A wound self-timer must wait until the photographer presses the release. We need the catch that holds it, worked by the first millimetre of that press.

Take its pivot as datum, seen from the front: a post of 2.9 mm with a shoulder 1.1 mm long. The timer's shaft is 4.9 mm to the left and 10.2 mm up. A tooth on it, with a tip radius of 7.2 mm, comes round anticlockwise and is to be held at (-6.3, 3.7), where it pushes with 12 N almost straight at the pivot. The toe of the release hook sits 9.4 to 10.2 mm to the left, with its underside 2.2 mm up, and goes 3 mm down. A light spring of 0.2 mm wire, hooked in 4 mm from the pivot at 160 degrees, brings the catch back. Parts a year: 17,000.

The tooth pushes toward the pivot, so the catch works as a strut and the light spring is enough to keep it in. It is stamped from 0.8 mm steel DC01, free under the 1.1 mm shoulder. Nose and tail rub under load, so it is case-hardened, then blackened.

The nose lies 6.65 mm from the timer's shaft and laps the tooth by 0.55 mm. The tail's upper edge is 2.2 mm above the pivot, right under the hook's toe, so no travel is lost. The toe presses at about 9.8 mm and the nose is 7.3 mm from the pivot; the tooth goes free after about 0.8 mm of the press.

The hook then goes on to 3 mm and turns the catch about 17 degrees. The tail is 12.7 mm long, so the toe stays on it. The eye is 5 mm round a 3 mm bore. A 0.5 mm hole takes the spring's end; it is narrower than the sheet is thick, so it is drilled after stamping, before the catch is hardened.

The model, in FreeCAD:

```python
"""Timer check. It holds the wound timer until the toe of the hook pushes its tail down.

Drawn as seen from the front, with the pivot at CHECK, (-41.6, 21.8), and not at the origin."""

import FreeCAD as App
import Part
from FreeCAD import Vector
from math import cos, radians, sin


def polar(r, angle, at=(0, 0)):
    return at[0] + r * cos(radians(angle)), at[1] + r * sin(radians(angle))


SHAFT = 3
TIMER = (-46.5, 32)
CHECK, CHECK_NOSE, CHECK_TAIL, CHECK_TURN = (-41.6, 21.8), (6.65, 258), TIMER[1] - 8, 160
HOOK_SPRING_START = 4

CHECK_PIN = polar(HOOK_SPRING_START, CHECK_TURN, CHECK)

(x, z), nose = CHECK, polar(*CHECK_NOSE, TIMER)
outline = [nose, (nose[0] - 0.8, CHECK_TAIL), (x - 12.7, CHECK_TAIL), (x - 12.7, CHECK_TAIL - 1.3), (x, z - 2), (x, z + 1.8)]
blade = Part.Face(Part.makePolygon([Vector(*p) for p in outline + outline[:1]])).extrude(Vector(0, 0, 0.8))

# The half turn puts the seam of the hub inside the blade
hub = Part.makeCylinder(5 / 2, 0.8, Vector(x, z, 0))
hub.rotate(Vector(x, z, 0), Vector(0, 0, 1), 180)

check = blade.fuse(hub).removeSplitter()
check = check.cut(Part.makeCylinder(SHAFT / 2, 2.8, Vector(*CHECK, -1)))
check = check.cut(Part.makeCylinder(0.5 / 2, 2.8, Vector(*CHECK_PIN, -1)))

result = check
Part.show(result)
```
